- A wishbone swings on two eyes, 200 mm apart. One eye fixes it lengthwise. This bearing is for the other, which must be free to slide, because the welded forks are never exactly at pitch.
- Eye: 22 mm bore, 36 mm long, steel. The bearing stays fixed in it.
- Steel sleeve through it: 15.85 mm outside, clamped in a fork with 41.5 mm between its cheeks.
- Motion: 30 degrees of swing in all, and a millimetre or two of sliding when fitted.
- Load: 5 kN across the axis in hard braking.
- Mud and water; nobody greases it.
- Quantity: 960 a year.

No grease and plenty of water point to acetal, which runs dry on steel and hardly swells. The bearing is a plain tube without a flange, since a flange would stop the sliding that this eye is there for. It is as long as the eye, 36 mm, which leaves 5.5 mm in the fork for errors of pitch.

Over 16 x 36 mm, 5 kN press with 8.7 MPa, far below what acetal yields at. The wall is 3 mm.

The outside is 22.1 mm, 0.1 over the eye's bore, so it presses in and stays. Pressing also closes the bore by about 0.11 mm. A bore of 16 mm, 0.15 mm over the sleeve, would keep only 0.04 mm of that. This is too little for acetal, which grows inward in its eye as it warms and takes up water, so the bush could bind on the sleeve. The bore is therefore turned to 16.1 mm: in the eye it comes to 15.99 mm, 0.14 mm over the sleeve, and needs no reaming. Chamfers of 0.5 mm on the outer edges lead it in.

At 960 a year it is turned from rod, as a mould would not pay.

The part in OpenSCAD (millimetres):

```openscad
// Floating bush. In the arm's other eye, which slides on its sleeve to suit the welded pitch of the forks.

$fn = 96;

EYE_L = 36;
EYE_BORE = 22;
SLEEVE_D = 16;

BUSH_D = EYE_BORE + 0.1;
BUSH_BORE = SLEEVE_D + 0.1;  // pressing the bush into its eye closes this by about 0.11

module bushing(outside, bore, length, lead = 0.5) {
    r = outside / 2;
    half = length / 2;
    rotate_extrude()
        polygon([
            [bore / 2, -half],
            [r - lead, -half],
            [r, lead - half],
            [r, half - lead],
            [r - lead, half],
            [bore / 2, half]
        ]);
}

bushing(BUSH_D, BUSH_BORE, EYE_L);
```
